We need the driving gear for a desk robot's turntable.

It hangs under a bought round servo horn. The horn has a 19 mm disc, 1.4 mm thick, and an 8.5 mm hub that projects 2.6 mm below it. Two M2 x 4 screws pass down through the disc, 7 mm either side of the axis. Take the disc's underside as datum. The servo's boss, 13 mm across, begins 3.3 mm below it.

The driven gear is acrylic, with 32 teeth of module 1.75 and 20° pressure angle. Its axis is 53.375 mm away, and it spans from 0.6 mm above the datum to 5.0 mm below. The servo stalls at 0.59 N m and reverses often. The gears run dry, indoors, in view of the user. Yearly need: 400.

The centre distance sets the tooth count: 2 x 53.375 / 1.75 - 32 = 29 teeth. At stall the teeth carry 0.59 / 0.0254 = 23 N.

I use 3 mm acetal, cut by laser. It runs dry against acrylic and takes the knocks of reversing. The thickness fits the 3.3 mm below the disc with 0.3 mm to spare over the servo's boss, and the whole width stays in mesh with the driven gear.

An 8.6 mm bore centres the gear on the horn's hub, so the screws only have to carry torque. They do so as a couple over 14 mm: 0.59 / 0.014 = 42 N each. Their two holes are tapped M2, and each screw has 2.6 mm of thread in the gear. The teeth are cut slightly thin, as this gear's half of 0.25 mm of backlash.

The model, in build123d:

```python
"""Servo gear. z = 0 is its lower face, toward the servo; its upper face, z = 3, lies against the underside of the horn's disc."""

import math
from functools import cache
from build123d import *

THIN = 3
PRESSURE_ANGLE, BACKLASH = 20, 0.25
WHEEL_HUB = 8.5
WHEEL_SCREW, WHEEL_SCREWS = 2, [(7, 0), (-7, 0)]
BASE_MODULE = 1.75
DRIVE_TEETH = 29


def polar(radius, degrees):
    return radius * math.cos(math.radians(degrees)), radius * math.sin(math.radians(degrees))


@cache
def gear_outline(module, teeth, turn=0, between=(0, 360)):
    """Involute teeth, the first at the angle turn; only those between two angles are cut, the rest is root circle."""
    pitch = module * teeth / 2
    base, tip, root = pitch * math.cos(math.radians(PRESSURE_ANGLE)), pitch + module, pitch - 1.25 * module
    foot = max(base, root)

    def involute(radius):
        angle = math.acos(base / radius)
        return math.tan(angle) - angle

    def flank(radius, middle, side):
        half = (math.pi * module - BACKLASH) / (4 * pitch) + involute(pitch) - involute(max(radius, base))
        return polar(radius, middle + side * math.degrees(half))

    middles = sorted(between[0] + (turn + k * 360 / teeth - between[0]) % 360 for k in range(teeth))
    middles = [m for m in middles if m <= between[1]]
    with BuildSketch() as gear:
        with BuildLine():
            for middle, following in zip(middles, middles[1:] + [middles[0] + 360]):
                for side in (-1, 1):
                    if foot > root:
                        Line(flank(root, middle, side), flank(foot, middle, side))
                    ThreePointArc(*(flank(r, middle, side) for r in (foot, (foot + tip) / 2, tip)))
                ThreePointArc(flank(tip, middle, -1), polar(tip, middle), flank(tip, middle, 1))
                ThreePointArc(flank(root, middle, 1), polar(root, (middle + following) / 2), flank(root, following, -1))
        make_face()
    return gear.sketch


with BuildPart() as part:
    with BuildSketch():
        add(gear_outline(BASE_MODULE, DRIVE_TEETH))
        Circle((WHEEL_HUB + 0.1) / 2, mode=Mode.SUBTRACT)
        with Locations(*WHEEL_SCREWS):
            Circle(WHEEL_SCREW / 2, mode=Mode.SUBTRACT)
    extrude(amount=THIN)

result = part.part
```
